At the top of a reverse osmosis cartridge, reject water leaves the wound membrane while feed water passes outside. This part keeps them apart and leads the reject water into the head.

Heights are from z = 0, 25 mm below the head's flat underside. The membrane's leaves are 44.5 mm across and end at z = -17.5; pressure can lift them 0.7. Their rubber lip seal, 48.5 mm across when free, sits at z = -24.5 and must run in your part. A 17 mm core tube goes on up through the middle, into a head ring 22.4 mm across that ends at z = 14. Round that is the head's seal bore for the reject water, 33.2 mm, mouth at z = 13, lead-in 1.5, for a 29 x 2 O-ring.

The cartridge shell has a 54 mm bore, and four ribs that stop the part at z = -12 and grip it at 51.3 mm. Pressure inside and outside is nearly equal. The feed water that touches the part is later drunk, so its plastic must be approved for drinking water. 50,000 a year.

With almost equal pressure on both sides, the cup only has to seal and keep its shape. Injection-moulded polypropylene, of a grade approved for drinking water, is enough. The walls are about 2 mm, with 3.3 in the neck and 4 in the roof's rim. The rim cools slowest and may sink, so check the edge that the ribs grip on the first mouldings.

The skirt's bore is 47.9 mm, which presses the lip seal in by 0.3 a side. It runs down to z = -31.5, 7 mm below the seal's middle, and ends in a lead-in so that the membrane slides in from below.

The roof's rim is 1.5 mm above the leaves. When pressure lifts them by 0.7 they still stand free. The middle of the roof is 2 mm higher, which gives the reject water room to gather.

From there a neck rises to z = 23.5. Its 26.2 mm bore leaves 1.9 mm round the head's inner ring for the water. The O-ring groove is centred at z = 18.5, 5.5 mm inside the seal bore, and two slides form it.

The cup's upper edge is 51.5 mm across, a light press in the shell's ribs, which hold it against lifting.

The model, in CadQuery:

```python
"""Separator cup. Keeps the reject water at the element's top apart from the feed round it; the element slides in it."""

from math import radians, tan
import cadquery as cq

DRAFT = 0.6
THIN_GLAND = 1.7
THIN_GROOVE = 2.7
LEAD_IN = 0.8
LEAD_IN_L = 1.5
SEAL_PLAY = 0.15
MEMBRANE_SEAL_Z = 18.5
MIDDLE_BORE = 16.6
SEAL_TO_TIP = 5
END_T = 2
ELEMENT_R = 22.25
ELEMENT_TOP = -17.5
BRINE_Z = -24.5
CUP_PLAY, CUP_STEP = 1.5, 2  # room over the leaves: pressure lifts the core tube 0.7 onto the head plate, and they stay free
CUP_BORE, CUP_END, CUP_ROOF, NECK_TOP = ELEMENT_R + THIN_GLAND, BRINE_Z - 7, ELEMENT_TOP + CUP_PLAY + END_T, MEMBRANE_SEAL_Z + SEAL_TO_TIP


def lean(height, angle=DRAFT):
    return abs(height) * tan(radians(angle))


def turned(*points):
    """A solid of revolution about Z through (radius, height) points."""
    return cq.Workplane("XZ").polyline(points).close().revolve(360, (0, 0, 0), (0, 1, 0))


def groove(root_r, z, width):
    """The room of an O-ring groove, as a ring to cut."""
    return turned((root_r, z - width / 2), (root_r + 4, z - width / 2 - 0.3), (root_r + 4, z + width / 2 + 0.3), (root_r, z + width / 2))


neck, bore, step = MIDDLE_BORE - SEAL_PLAY, MIDDLE_BORE - 3.5, ELEMENT_TOP + CUP_PLAY
cup = turned(
    (bore, NECK_TOP), (bore + lean(NECK_TOP - CUP_ROOF), CUP_ROOF), (ELEMENT_R - CUP_STEP - 0.5, CUP_ROOF), (ELEMENT_R - CUP_STEP, step),
    (CUP_BORE - 0.08, step), (CUP_BORE + 0.08, CUP_END + LEAD_IN_L), (CUP_BORE + LEAD_IN, CUP_END), (CUP_BORE + END_T, CUP_END),
    (CUP_BORE + END_T - 0.2, CUP_ROOF + END_T), (neck + 0.35, CUP_ROOF + END_T), (neck - 0.05, NECK_TOP - LEAD_IN_L), (neck - LEAD_IN, NECK_TOP),
)
cup = cup.cut(groove(MIDDLE_BORE - THIN_GLAND, MEMBRANE_SEAL_Z, THIN_GROOVE))

result = cup
```
